Please close the front of the survey drone's fuselage. Distances run aft from the nose tip, heights up from the belly line.

The cap meets the front shell at 56 mm, where the body is a near-ellipse about 90 mm wide, from 34 to 118 mm high. A lip on that shell reaches 6 mm forward into the cap, 1.65 mm inside the outer surface. Cap and shell stay together, and come off forwards for each battery change.

An airspeed tube, 4 mm in diameter, stays behind on the chassis. It lies level, 76 mm up, and its open end must stand 0.5 mm ahead of the tip. The cap has to find it blind each time, with gloved hands and no hose to part.

Air loads are about 1 N; knocks in handling matter more. -20 °C, 40 a year.

The cap is a thin double-curved shell with a guide inside, so I sinter it in PA12: 40 a year don't justify a mould, and the guide grows with the shell. It is then sanded and painted.

The wall is 1.5 mm. Over the front shell's lip that leaves 0.15 mm for glue along 6 mm. The front is a dome 50 mm deep that runs smoothly into the body. It ends in a flat about 10 mm across, 0.4 mm aft of the point from which distances run, so the airspeed tube stands 0.9 mm ahead of the plastic instead of 0.5 mm; its reading doesn't suffer.

The airspeed tube passes a 6 mm hole at the tip, with 1 mm of play all round. A 4.3 mm hole would leave only 0.15 mm, and sintering, good to about 0.3 mm, and paint can use that up: the hole could jam on the tube. A drill run through it after painting would restore its size, but not its place. In the 6 mm hole, 0.3 mm off centre, 0.15 mm lost to a tight print and 0.1 mm of paint still leave 0.45 mm for the way the front shell sits, so it needs no drilling. Behind it a funnel opens from 6 mm to 14 mm, with its mouth 12 mm aft of the tip. The cap can therefore arrive almost 5 mm off centre and still slide on to the tube. The funnel's wall is 1.5 mm thick at the mouth and thicker towards the dome, so it also stiffens the tip, where knocks land.

The part in build123d (millimetres):

```python
"""Nose cap. Bonded on the front pod's lip. Its funnel finds the pitot tube, which stays on the chassis when the nose comes off."""

import functools
import math
from bisect import bisect
from itertools import accumulate
from build123d import *

X = Vector(1, 0, 0)
Z = Vector(0, 0, 1)
sin, cos, tan = ((lambda angle, f=f: f(math.radians(angle))) for f in (math.sin, math.cos, math.tan))
DRILL_POINT = 118
POD = [(0, -44, 44, 35, 117, (2.2, 2.2), 76), (90, -52, 52, 22, 123, (2.5, 2.8), 72), (150, -59, 59, 8, 126, (2.8, 3.6), 66),
       (220, -62, 62, 1, 126, (3.2, 5), 60), (290, -62, 62, 0, 126, (4.6, 5), 60), (395, -62, 62, 0, 126, (5, 5), 60),
       (435, -56, 56, 0, 126, (5, 5), 60), (465, -42, 42, 1, 126, (5, 4.5), 60), (485, -26, 26, 3, 126, (5, 4), 60)]
POD_DOME = 50
POD_WALL = 1.5
CAP_SEAM = 56
PITOT_D = 4
PITOT_PLAY = 1  # all round the tube: sintering, paint and the front pod's seat use up part of it
PITOT_Z = POD[0][6]
PITOT_FUNNEL = (14, 4, 12)


def slab(x0, x1, y0, y1, z0, z1):
    return Solid.make_box(x1 - x0, y1 - y0, z1 - z0, Plane((x0, y0, z0)))


def rod(a, b, d, d_end=None):
    a, b = Vector(a), Vector(b)
    base, length = Plane(a, z_dir=b - a), (b - a).length
    return Solid.make_cylinder(d / 2, length, base) if d_end in (None, d) else Solid.make_cone(d / 2, d_end / 2, length, base)


def between(x0, x1):
    return slab(x0, x1, -200, 200, -100, 300)


def cut(*solids):
    add(list(solids), mode=Mode.SUBTRACT)


def hole(start, way, d, depth, point=False):
    """A hole from start; with point, it ends in the drill's cone."""
    end = Vector(start) + way * depth
    cut(rod(start, end, d), *([rod(end, end + way * (d / 2 / tan(DRILL_POINT / 2)), d, 0)] if point else []))


def section(x, y0, y1, z0, z1, n, mid, slope, side):
    """The outline across X at x: y0 to y1 wide at height mid, z0 to z1 high. n: 2 an ellipse, 3 full, 6 nearly square; (above, below) if they differ. Both halves lean in from mid by slope, the draft."""
    y, half, edges = (y0 + y1) / 2, (y1 - y0) / 2, []
    for high, power in zip((z1 - mid, z0 - mid), n if isinstance(n, tuple) else (n, n)):
        if abs(high) < 1e-6:
            edges.append(Edge.make_line((x, y1, mid), (x, y0, mid)))
            continue
        lean = min(slope * abs(high), 0.6 * half)
        turns = [k * math.pi / 400 for k in range(401)]
        rise = [abs(math.sin(t)) ** (2 / power) if 0 < k < 400 else 0 for k, t in enumerate(turns)]
        fine = [Vector(x, y + (half - lean * r) * math.copysign(abs(math.cos(t)) ** (2 / power), math.cos(t)), mid + high * r) for t, r in zip(turns, rise)]
        run = [0, *accumulate((b - a).length for a, b in zip(fine, fine[1:]))]
        spots = [(bisect(run, s := run[-1] * k / 12) - 1, s) for k in range(1, 12)]
        points = [fine[0], *(fine[i] + (fine[i + 1] - fine[i]) * ((s - run[i]) / (run[i + 1] - run[i])) for i, s in spots), fine[-1]]
        ways = [Vector(0, -lean, way * high).normalized() * (run[-1] / 12) for way in (1, -1)]
        edges.append(Edge.make_spline(points, ways, parameters=list(range(13)), scale=False))
    return Wire([edges[side < 0], Edge.make_line((x, y0, mid), (x, y1, mid))] if side else edges)


def rounded(s, depth, how):
    """Rows that close the end s over depth: a "dome", a barrel about "y" or "z" (which narrows at its tip, for draft), or "flat" with an edge of that radius."""
    x, y0, y1, z0, z1, n, mid = s
    y, out = (y0 + y1) / 2, []
    for f in (0.12, 0.2, 0.3, 0.4, 0.5, 0.6, 0.7, 0.8, 0.87, 0.93, 0.97, 0.99, 1):
        fy, fz = {"dome": (f, f), "y": (1, f), "z": (f, 1 - (1 - f) ** 4 * 1.3), "flat": (1, 1)}[how]
        edge = abs(depth) * (1 - f) * (how == "flat")
        out.append((x + depth * (1 - math.sqrt(1 - f * f)), y + (y0 - y) * fy + edge, y + (y1 - y) * fy - edge, mid + (z0 - mid) * fz + edge, mid + (z1 - mid) * fz - edge, n, mid))
    return out


def even(rows):
    """Rows at even steps, on curves that pass through the given ones and never overshoot them: a loft through uneven sections bulges."""
    flat = [(*r[:5], *(r[5] if isinstance(r[5], tuple) else (r[5], r[5])), r[6]) for r in rows]
    steps = [math.hypot(b[0] - a[0], max(abs(v - u) for u, v in zip(a[1:5], b[1:5]))) for a, b in zip(flat, flat[1:])]
    rates = [[(v - u) / h for u, v in zip(a, b)] for a, b, h in zip(flat, flat[1:], steps)]
    slopes = [rates[0], *([2 * p * q / (p + q) if p * q > 0 else 0 for p, q in zip(a, b)] for a, b in zip(rates, rates[1:])), rates[-1]]
    out, count = [], min(max(round(sum(steps) / 15), 20), 40)
    for i in range(count):
        s, k = i * sum(steps) / (count - 1), 0
        while k < len(steps) - 1 and s > steps[k]:
            s, k = s - steps[k], k + 1
        t, h = s / steps[k], steps[k]
        r = [(1 + 2 * t) * (1 - t) ** 2 * a + t * (1 - t) ** 2 * h * p + t * t * (3 - 2 * t) * b + t * t * (t - 1) * h * q for a, b, p, q in zip(flat[k], flat[k + 1], slopes[k], slopes[k + 1])]
        out.append((*r[:5], (r[5], r[6]), r[7]))
    return out


def laid(rows, wall, start, end, past):
    rows = [(*r[:5], r[5] if len(r) > 5 else 2.5, r[6] if len(r) > 6 else (r[3] + r[4]) / 2) for r in rows]
    if wall:
        slope = lambda k, i: (rows[min(k + 1, len(rows) - 1)][i] - rows[max(k - 1, 0)][i]) / (rows[min(k + 1, len(rows) - 1)][0] - rows[max(k - 1, 0)][0])
        rows = [(r[0], *(r[i] + wall * math.hypot(1, slope(k, i)) * (1 if i % 2 else -1) for i in range(1, 5)), *r[5:]) for k, r in enumerate(rows)]
    for way, how in ((1, start), (-1, end)):
        first, rest = (rows[0], rows[1:]) if way > 0 else (rows[-1], rows[-2::-1])
        first = (first[0] + way * (wall if how else -past * bool(wall)), *first[1:])
        rows = ((rounded(first, way * max(how[0] - wall, 1), how[1]) if how else [first]) + rest)[::way]
    return even(rows)


def body(rows, wall=0.0, start=None, end=None, side=0, past=1.0, draft=0, at=Plane.XY):
    """A smooth solid along X through rows (x, y0, y1, z0, z1, n, mid); n and mid may be left off; mid = z0 (a flat bottom) is for solid bodies with square or dome ends only.
    start, end: (depth, "dome", "y", "z" or "flat") closes that end inside the first or last x, round or with an edge radius, and the next row lies further in than depth; None cuts it square and leaves it open.
    With wall: the room inside, which runs past an open end. side: 1 or -1 gives only what lies above or below mid; a room then reaches 1 past it, so that a half shell is the one less the other. at: where X, Y and Z lie."""
    rows = [(*r[:6], r[6] - side * bool(wall)) for r in laid(rows, wall, start, end, past)]
    near = [(rows[max(k - 1, 0)], rows[min(k + 1, len(rows) - 1)]) for k in range(len(rows))]
    steep = [min(math.hypot(1, max(abs(b[1] - a[1]), abs(b[2] - a[2])) / (b[0] - a[0])), 4) for a, b in near]
    return Solid.make_loft([at * section(*r, tan(draft) * s, side) for r, s in zip(rows, steep)])


@functools.cache
def pod(wall=0.0):
    """The pod's outer body, or what lies wall inside it."""
    return body(POD, wall, start=(POD_DOME, "dome"), end=(5, "flat"))


mouth, throat, depth = PITOT_FUNNEL
with BuildPart() as room:
    add(pod(POD_WALL) & between(-1, CAP_SEAM + 1))
    cut(rod(Z * PITOT_Z, (depth, 0, PITOT_Z), 8, mouth + 3))
with BuildPart() as cap:
    add(pod() & between(-1, CAP_SEAM))
    cut(room.part)
    hole((-1, 0, PITOT_Z), X, PITOT_D + 2 * PITOT_PLAY, 20)
    cut(rod((throat, 0, PITOT_Z), (depth, 0, PITOT_Z), PITOT_D + 2 * PITOT_PLAY, mouth))

result = cap.part
```
